Please design the sprung front jaw of a phone holder, without its soft border, which is added over your part's edges and back.

Datum: the hinge pin's axis and the holder's middle, with your jaw stood upright. Holding a 7 mm phone, it leans back 22°.
- Pin: 3.6 mm on the left, 3.2 on the right. Steel ears at ±25.4 mm.
- Between your pivots sit the cradle's knuckles and springs, up to 3.7 mm radius, from −17.1 to 19.35.
- Spring toe: 1.3 mm wire lying along the pin's direction, from −18.1 to −20.5, centred 6.8 behind the axis and 2.9 above. It presses down with 25 N, or 33 fully open.
- Cradle stops: a shelf meets your back face, 3.2 ahead of the axis; lugs of 5 mm radius meet your lower edge straight below the axis.
- The border presses the phone 16.5 above the axis. The phone leans back 5°, and its back is 9.7 behind the axis, measured square to the phone.
- The deck is 5.7 below the axis.

The front is on show. Two slides at most, 50,000 a year.

The pivots have to reach round the cradle's parts, so the flap's foot is a half-round barrel, 5.1 mm outside and hollow to 4.0. It clears the deck, and its lower edge is the face that meets the lugs. Hubs at both ends run to 25.25, leaving 0.15 mm to each ear; their bores are 0.15 over the pin.

Above the barrel stands a panel 41.4 wide and 2.15 thick. Round it runs a thinner frame, set back from the front, for the border to grip.

The left hub is wider and carries a solid arm under the spring's toe, 3.2 wide and 7.9 long; its draft leaves 3.0 of the width where it leaves the hub. Fully open, 33 N at 3.1 mm from the hub on a section 3.0 wide and about 4.1 deep gives 12 MPa. PC-ABS takes that for long periods and looks good unpainted.

The mould opens front to back, and two slides form the hubs' ends and bores.

The model, in CadQuery:

```python
"""Flap."""

from math import cos, radians, sin, sqrt, tan
import cadquery as cq

cradle_lean, flap_lean = 5, 22
barrel_r = 5.3
bare_r, panel_y, panel_z = 5.1, -5.35, 1.3  # the barrel between the borders; the panel's face and its lower edge
pip_x, pip_d = -9.5, 0.7  # in the barrel's underside
trough_r, leaf_back = 4.0, -3.2
flap_arch = (25.1, 19.3, 44, 4)  # half width, height, arch radius, corner radius
groove_arch = (21.1, 17.4, 35.5, 3.4)
panel_arch = (20.7, 16.5, 36.5, 3)
skin = 1.0
ridge_z, lead_in = 16.5, 36  # the grip face presses along a ridge, and slopes away above it to let the telephone in
cap_x, cap_r = 25.25, 3.4
hub_x, arm_x, arm_l = 19.5, -17.5, 7.9  # the left hub is wider, and carries the arm that the spring presses
slot_back = 9.7
knuckle_r = 3.7
pin_d = 3.6
pin_neck = 3.2
pin_play = 0.15
coil_wire = 1.3
coil_r = 2.6
coil_legs = (10, 6.9)
coil_angles = (90, 314)
phone_t = 7


def rise(length, angle):
    return length * tan(radians(angle))


def polar(r, angle):
    return r * cos(radians(angle)), r * sin(radians(angle))


def outline(plane, *points):
    """A closed outline."""
    return cq.Workplane(plane).polyline(points).close()


def arch(half, height, radius, corner, y0, y1, bottom=-10, inset=0):
    """A jaw's shape, from y0 forward to y1: straight sides under an arch."""
    w = half - inset
    shoulder = height - radius + sqrt((radius - inset) ** 2 - w**2)
    return (
        cq.Workplane("XZ", origin=(0, y0, 0))
        .moveTo(-w, bottom)
        .lineTo(w, bottom)
        .lineTo(w, shoulder)
        .threePointArc((0, height - inset), (-w, shoulder))
        .close()
        .extrude(y0 - y1)
        .edges("|Y")
        .edges(">Z")
        .fillet(corner - inset)
    )


def along_x(d, x0, x1):
    """A round bar on the hinge's axis."""
    return cq.Workplane("YZ", origin=(x0, 0, 0)).circle(d / 2).extrude(x1 - x0)


ridge_y = (slot_back - phone_t - ridge_z * sin(radians(flap_lean - cradle_lean))) / cos(radians(flap_lean - cradle_lean))
toe_z = polar(coil_r, coil_angles[1])[1] + polar(coil_legs[1], coil_angles[1] + 90)[1]
arm_top = toe_z - coil_wire / 2


def leaf_side(r, back, blend):
    """A barrel, and a leaf flush with its front."""
    z = sqrt(r * r - back * back)
    return (
        cq.Workplane("YZ")
        .moveTo(-r, 0)
        .lineTo(-r, 25)
        .lineTo(back, 25)
        .lineTo(back, z)
        .threePointArc((r, 0), (-r, 0))
        .close()
        .extrude(30, both=True)
        .edges("|X")
        .edges(cq.selectors.NearestToPointSelector((0, back, z)))
        .fillet(blend)
    )


def mouth(inset):
    """What the lead-in takes off the back of the flap's crown."""
    y = lambda z: ridge_y - inset - rise(z - ridge_z, lead_in)
    return outline("YZ", (y(14), 14), (5, 14), (5, 22), (y(22), 22)).extrude(30, both=True)


def trough():
    """The barrel's hollow between the hubs."""
    length = 2 * (hub_x + 1)
    end = lambda y: hub_x + rise(y, 0.6)
    return (
        cq.Workplane("YZ")
        .circle(trough_r)
        .extrude(length / 2, both=True)
        .union(cq.Workplane(origin=(0, leaf_back, 0)).box(length, 12, 25, centered=(True, False, False)))
        .union(cq.Workplane().box(length, 9, 14, centered=(True, False, True)))
        .intersect(
            outline("XY", (-end(-6), -6), (end(-6), -6), (end(10), 10), (-end(10), 10)).extrude(30, both=True)
        )
    )


def spring_arm():
    """Widens the left hub, and reaches back under the spring's toe."""
    outer = -panel_arch[0]
    width = arm_x - outer
    heel = [(0, knuckle_r), (leaf_back - 0.3, knuckle_r + 0.04), (-4.5, 0), (-3, -3.3), (0, -4.5)]
    arm = [(0, 0), polar(knuckle_r, -51), (arm_l, arm_top - 0.9), (arm_l, arm_top - 0.01), (0, arm_top + 0.06)]
    return (
        along_x(2 * knuckle_r, outer, arm_x)
        .union(cq.Workplane("YZ", origin=(outer, 0, 0)).polyline(heel).close().extrude(width))
        .union(cq.Workplane("YZ", origin=(outer, 0, 0)).polyline(arm).close().extrude(width))
        .intersect(
            outline(
                "XY", (outer, -6), (arm_x, -6), (arm_x - rise(16, 0.6), 10), (outer + rise(16, 0.6), 10)
            ).extrude(10, both=True)
        )
        .edges(cq.selectors.NearestToPointSelector((arm_x, arm_l - 2, arm_top)))
        .chamfer(0.5)
    )


def flap_blank():
    """The flap before its pin holes: the grey panel over the barrel, and the frame that the border grips."""
    barrel = (
        cq.Workplane("YZ")
        .moveTo(0, 0)
        .lineTo(0, -bare_r)
        .threePointArc(polar(bare_r, 225), (-bare_r, 0))
        .lineTo(-bare_r, panel_z + 1)
        .lineTo(leaf_back, panel_z + 1)
        .lineTo(leaf_back, 0)
        .close()
        .extrude(panel_arch[0], both=True)
    )
    panel = (
        arch(*panel_arch, leaf_back, panel_y, bottom=panel_z)
        .faces("<Y")
        .edges("not <Z")
        .fillet(0.4)
    )
    frame = (
        leaf_side(barrel_r - skin, leaf_back, 2)
        .intersect(arch(*flap_arch, 10, -10, inset=skin))
        .cut(mouth(0.7))
        .cut(cq.Workplane(origin=(0, 0, groove_arch[1] + 0.25)).box(60, 20, 5, centered=(True, True, False)))
    )
    pip = cq.Workplane().sphere(pip_d / 2).translate((pip_x, *polar(bare_r + 0.15, 255)))
    return (
        barrel.union(panel)
        .union(frame)
        .union(along_x(2 * cap_r, -cap_x, cap_x))
        .cut(trough())
        .union(spring_arm())
        .cut(pip)
    )


result = (
    flap_blank()
    .cut(along_x(pin_d + pin_play, -cap_x, arm_x + 1))
    .cut(along_x(pin_neck + pin_play, hub_x - 1, cap_x))
    .edges("%CIRCLE")
    .filter(lambda e: e.radius() < 2 and abs(e.Center().x) > cap_x - 0.1)
    .chamfer(0.3)
)
```
